This wall divides the centre bay of a tracked robot from the box inside one track, and is the backbone that the drives hang on. 20 a year; one piece must serve both sides of the robot.

Datum: midway between the track axles, at axle height. Ground is 82 mm below.
- Gear units at x = ±250: round bosses of 53.85 mm pass through. Each is held by four M5 screws on a 56 mm radius at 0, 50, 130 and 180°, and reacts up to 110 N m. The unit at -250 slides 2 mm each way.
- A track motor's 38 mm tail passes at x = 133.9, and may move 3 mm toward the middle.
- Ties to the opposite wall: M4 threads at x = ±80, ±107.5 and ±238, 65 mm up, each with a 4 mm dowel 7 mm further along +x.
- A 70 mm fan needs an air opening near the middle. Its four M3 screws stand 61.5 mm apart, in threads in the wall. On the other side of the robot the computer's leads use the opening.
- Also fixed to the wall, at (x, height): four cross bars by M4 screws at (±111, ±53.5) and (±101, ±39.5); floor blocks by M4 at (±80, -65) and (±238, -65); the sliding unit's draw block by M4 at (-310.6, 27.3) and (-309.5, 14.4); a stay by M5 at (-133.9, 0); the end of the track's box by 3.5 mm tapping screws at (-164, ±16); three motor drivers, each by two M3 threads 44 mm apart, round (±166, 44) and (66, 12); a network switch or stop receiver by two M3 screws 44 mm apart, round (-67, 44); and an M20 cable gland at (-116, 17).
- Splash water must find no open hole lower than 50 mm above ground.

Everything here lies in one plane, so the wall is a flat 3 mm sheet of 6061, cut by laser and black anodised. It is 650 x 140 mm with round ends, which follow the gear units.

The four screws' common centre lies 21 mm above the gear unit's axis, so at 110 N m the two outer ones carry most, about 620 N each. The sliding unit's ears are slotted and bear on their screws only up and down, which makes it 695 N. Each screw's clinch nut fills its 6.4 mm hole only 0.9 mm deep, so that is 121 MPa. 6061-T6 yields at 240, so thickness is no problem.

The bosses get 54 mm openings, routed to size. The one at -250 is drawn out by 4 mm for the sliding unit. The motor's tail gets a 42 mm slot with 3 mm of travel, so it keeps 2 mm of room at both ends. The dowel holes are reamed, since they alone line up the two walls.

The 66 mm air hole sits 8 mm above the axle line. Its lower edge is then 57 mm above the ground. Both sides get the same hole pattern, so there is one drawing and one cutting program.

The part in CadQuery (millimetres):

```python
"""Inner wall. Closed up to 57 mm above the ground; the gear covers shut the holes at the pivots.

Drawn lying down: x = y = 0 is the datum, y is height, and z runs from the centre bay's face toward the track.
"""

import math
import cadquery as cq

PIVOT = 250
CLEAR = {2.5: 2.9, 3: 3.4, 4: 4.5, 5: 5.5, 6: 6.6}
WALL_NUT_HOLE = 6.4
WALL = 3
HULL_R = 70
NOSE_X = 255
TIE_H = 10
MID_TIE_X = 80
CAGE_TIE_X = 107.5
END_TIE_X = 238
TIE_DOWEL = 7
TIE_Z = HULL_R - TIE_H / 2
BAR_X = 106
BAR_Z = 46.5
BAR_HOLE = (5, 7)
BAY_END_SPOTS = [(164, 16), (164, -16)]
AIR_HOLE_D, AIR_HOLE_Z = 66, 8  # in the inner wall: the fan's on the right, the way of the computer's leads on the left
TRACK_TAKE_UP = 2  # each way; the belt slides on with 4 mm to spare, and is then tensioned to 200 N a strand
DRAW_AT = (58, 26)
DRAW_HOLE = 6.5
FAN_HOLES = 61.5
DOWEL_D = 4
CHAIN_CENTRES = 116.1  # leaves a new chain 0.2 of slack: a strand sags 3
CHAIN_TAKE_UP = 3  # the motor is drawn back by so much as the chain wears to 1.5%
DRIVE_X = PIVOT - CHAIN_CENTRES
DRIVE_MID = DRIVE_X - CHAIN_TAKE_UP / 2
TAIL_HOLE_D = 42
TILT = 5  # the gear unit's case leans so many degrees, and its draw block with it
COVER_BOSS_D = 54
COVER_EAR_R = 56
UNIT_HOLES = 44
FLIPPER_DRIVER_AT = (166, 44)
TRACK_DRIVER_AT = (66, 12)
WALL_UNIT_AT = (-67, 44)
WALL_GLAND_AT = (-116, 17)
WALL_GLAND_D = 20


def quad(x, y):
    return [(x, y), (-x, y), (-x, -y), (x, -y)]


def polar(radius, *angles):
    return [(radius * math.cos(math.radians(a)), radius * math.sin(math.radians(a))) for a in angles]


def moved(spots, x=0, y=0):
    return [(u + x, v + y) for u, v in spots]


BAR_SPOTS = [spot for k in (1, -1) for spot in quad(BAR_X + k * BAR_HOLE[0], BAR_Z + k * BAR_HOLE[1])]
TIE_SPOTS = [(e * x, TIE_Z) for e in (1, -1) for x in (MID_TIE_X, END_TIE_X)]
CAGE_TIE_SPOTS = [(e * CAGE_TIE_X, TIE_Z) for e in (1, -1)]
FLOOR_BLOCK_SPOTS = [(x, -z) for x, z in TIE_SPOTS]
EAR_ANGLES = (0, 50, 130, 180)
EAR_SPOTS = polar(COVER_EAR_R, *EAR_ANGLES)
WALL_NUT_SPOTS = moved(EAR_SPOTS, PIVOT) + moved(EAR_SPOTS, -PIVOT)
DRAW_PLACE = cq.Location((-PIVOT, 0, 0), (0, 0, 1), TILT) * cq.Location((-DRAW_AT[0], DRAW_AT[1], 0))
DRAW_SPOTS = [(0, DRAW_HOLE), (0, -DRAW_HOLE)]
DRIVERS_AT = [FLIPPER_DRIVER_AT, (-FLIPPER_DRIVER_AT[0], FLIPPER_DRIVER_AT[1]), TRACK_DRIVER_AT]
UNIT_SPOTS = [(UNIT_HOLES / 2, 0), (-UNIT_HOLES / 2, 0)]
DRIVER_SPOTS = [(x + u, z) for x, z in DRIVERS_AT for u, _ in UNIT_SPOTS]
WALL_UNIT_SPOTS = moved(UNIT_SPOTS, *WALL_UNIT_AT)
FAN_SPOTS = quad(FAN_HOLES / 2, FAN_HOLES / 2)


def pivot_holes(d):
    """Where the gear units' bosses pass: a round hole at +PIVOT, a long one at -PIVOT for the unit that slides."""
    return (
        cq.Workplane("XY")
        .pushPoints([(PIVOT, 0)]).circle(d / 2)
        .pushPoints([(-PIVOT, 0)]).slot2D(2 * TRACK_TAKE_UP + d, d)
        .extrude(WALL)
    )


wall = (
    cq.Workplane("XY")
    .slot2D(2 * NOSE_X + 2 * HULL_R, 2 * HULL_R)
    .pushPoints([(DRIVE_MID, 0)]).slot2D(CHAIN_TAKE_UP + TAIL_HOLE_D, TAIL_HOLE_D)
    .pushPoints([(DRAW_PLACE * cq.Location((x, y, 0))).toTuple()[0] for x, y in DRAW_SPOTS]).circle(CLEAR[4] / 2)
    .pushPoints([(0, AIR_HOLE_Z)]).circle(AIR_HOLE_D / 2)
    .pushPoints([WALL_GLAND_AT]).circle((WALL_GLAND_D + 0.3) / 2)
    .pushPoints(BAR_SPOTS + TIE_SPOTS + CAGE_TIE_SPOTS + FLOOR_BLOCK_SPOTS + [(-x, z) for x, z in BAY_END_SPOTS])
    .circle(CLEAR[4] / 2)
    .pushPoints([(-DRIVE_X, 0)]).circle(CLEAR[5] / 2)
    .pushPoints(WALL_NUT_SPOTS).circle(WALL_NUT_HOLE / 2)
    .pushPoints(moved(TIE_SPOTS + CAGE_TIE_SPOTS, TIE_DOWEL)).circle(DOWEL_D / 2)
    .pushPoints(WALL_UNIT_SPOTS).circle(CLEAR[3] / 2)
    .pushPoints(DRIVER_SPOTS + moved(FAN_SPOTS, y=AIR_HOLE_Z)).circle(3 / 2)
    .extrude(WALL)
    .cut(pivot_holes(COVER_BOSS_D))
)

result = wall
```
